We need a bearing for a hand-turned pinion shaft, 300 a year, on a welding carriage.

Take the top face of the aluminium housing as zero. The housing has a 19 mm bore, open at the top, and an M4 set screw enters it from the side 5 mm down. The pinion's upper face lies 10.5 mm down. Its 9.96 mm steel shaft rises from there, and a 40 mm knob sits on it with the hub's underside 40 mm up.

Two disc springs, 16 mm outside and 1.65 mm high as fitted, go directly under the knob. They must bear on your part, so that friction keeps the shaft from turning by itself. The pinion pulls up against your part's lower end.

The teeth push sideways with up to 213 N. The upper part is in plain sight and gets spatter and gloves.

The sleeve is squeezed between pinion and springs, so its length is fixed by them: from 10.5 mm below the face to 38.35 mm above, 48.85 mm in all. The 10 mm bore runs the full length. With 0.04 mm of clearance over that distance the knob hardly rocks.

I turn it from brass C360, which bears well on a steel shaft at hand speed, so no separate bush is needed. Chrome plating protects the visible outside.

The lower 14.5 mm is 18.96 mm across, a sliding fit in the housing, and the M4 screw holds it there. Above the housing a cone reduces it to 17.5 mm. That leaves a wall of 3.75 mm around the bore. The outside diameter of the disc springs, 16 mm, would be too little here: the 0.4 mm chamfer at the top would leave a flat only 15.2 mm across, so the lower spring's rim would overhang it by 0.4 mm all round and ride on the chamfer's edge. At 17.5 mm the flat is 16.7 mm across and carries the whole rim. The lower end has chamfers inside and out, so it enters the housing and passes over the shaft easily.

The model, in CadQuery:

```python
"""Pinion sleeve. z = 0 is its lower end, 10.5 mm below the housing's top face; housing_top, pinion_u and cross_knob_u count from 30 mm below that face."""

import cadquery as cq

press = 0.02
lead_in = 0.4
housing_top = 30
pinion_u = 12.5
pinion_w = 7
sleeve_d = 19
neck_d = 17.5  # inside its chamfer, the top still carries the whole rim of a 16 mm disc spring
cross_knob_u = 70
drag_fitted = 1.65  # height of the two disc springs as fitted; their friction holds the shaft against 70 N at the pinion's teeth
sleeve_top = cross_knob_u - drag_fitted

sleeve_u = pinion_u + pinion_w

plug, top, r, neck = housing_top - sleeve_u, sleeve_top - sleeve_u, sleeve_d / 2 - press, neck_d / 2
sleeve = (
    cq.Workplane("XZ")
    .polyline([
        (5, lead_in),
        (5 + lead_in, 0),
        (r - lead_in, 0),
        (r, lead_in),
        (r, plug + 4),
        (neck, plug + 8),
        (neck, top - lead_in),
        (neck - lead_in, top),
        (5, top),
    ])
    .close()
    .revolve(360, (0, 0), (0, 1))
)

result = sleeve
```
